Design the rotating housing of a drone's outrunner motor. It carries the magnet ring round a fixed stator and drives the propeller hub on top.

Heights are on the motor's axis, from the top of the shim on the upper bearing; the housing rests there.

- Magnet ring: 92 mm outside, 82 mm inside, from -24.5 to -2.5 mm.
- Stator: 81 mm across. Its coils reach up to -1.3 mm, out to a radius of 38 mm.
- Fixed base disc: 92 mm across, top face at -26.5 mm.
- Shaft: 12 mm, pressed in from above, with a head 16 mm across and 2.5 mm high that stands on top of the housing.
- Propeller hub: flat underside with a recess for the shaft's head, 16 mm across and 3 mm deep; two M4 screws 14 mm either side of the axis.

Torque is 2.5 N m continuous and 5 N m peak, thrust 150 N, speed up to 4500 rpm. Air carries spray mist through the motor. The yearly need is 2,000.

Magnets and stator are only 0.5 mm apart, so ring seat and shaft bore must share one axis. Both are turned in one chucking from 6061-T6 bar; the crown follows in a second. The bell is then anodised against the spray mist, with the shaft bore masked to keep its fit.

The skirt is 96 mm outside and bored 92.06 mm, which leaves a film of adhesive round the ring and a wall of 2 mm. A shoulder at the top of the seat sets the ring's height. The skirt ends 1 mm above the base disc.

The web is 5.5 mm thick and flat underneath, 1.3 mm clear of the coils. It gives the M4 threads 1.4 diameters of length. At peak torque each screw carries 5 N m / 28 mm = 180 N across it, if friction under the hub is ignored.

The 12 mm bore takes the shaft by a press fit, and the shaft's head backs it against thrust. The assembled rotor is balanced with resin inside the rim.

The model, in CadQuery:

```python
"""Motor bell. The brief's datum, the top of the shim, lies at z = 64.5."""

import cadquery as cq

BEARING_BORE = 12
RING_D = 92
RING_Z = 40
RING_H = 22
BELL_D, BELL_FROM, BELL_WEB, BELL_TOP, BELL_CHAMFER = 96, 39, 64.5, 70, 2.5
BELL_SEAM, BELL_SEAM_D = (62, 63), 95
HUB_SCREW_R = 14


def half_section(points):
    """(radius, z) points, to be revolved about Z."""
    return cq.Workplane("XZ").polyline(points).close()


BELL_OUTSIDE = [(BELL_D / 2 - BELL_CHAMFER, BELL_TOP), (BELL_D / 2, BELL_TOP - BELL_CHAMFER), (BELL_D / 2, BELL_FROM)]
BELL_INSIDE = [(RING_D / 2 + 0.53, BELL_FROM), (RING_D / 2 + 0.03, BELL_FROM + 0.5), (RING_D / 2 + 0.03, RING_Z + RING_H), (RING_D / 2 - 2, RING_Z + RING_H),
               (RING_D / 2 - 2, BELL_WEB), (BEARING_BORE / 2, BELL_WEB), (BEARING_BORE / 2, BELL_TOP)]
HUB_SCREWS = [(0, -HUB_SCREW_R), (0, HUB_SCREW_R)]


def make_ring(inside, outside, high):
    """A plain ring; here it cuts the groove round the skirt."""
    return cq.Workplane("XY").circle(outside / 2).circle(inside / 2).extrude(high)


# Balanced with its magnet ring and shaft, by resin inside the rim
result = (
    half_section([*BELL_OUTSIDE, *BELL_INSIDE])
    .revolve(360, (0, 0), (0, 1))
    .cut(make_ring(BELL_SEAM_D, BELL_D + 2, BELL_SEAM[1] - BELL_SEAM[0]).translate((0, 0, BELL_SEAM[0])))
    .faces(">Z").workplane(origin=(0, 0, BELL_TOP))
    .pushPoints(HUB_SCREWS).hole(4)   # M4
)
```
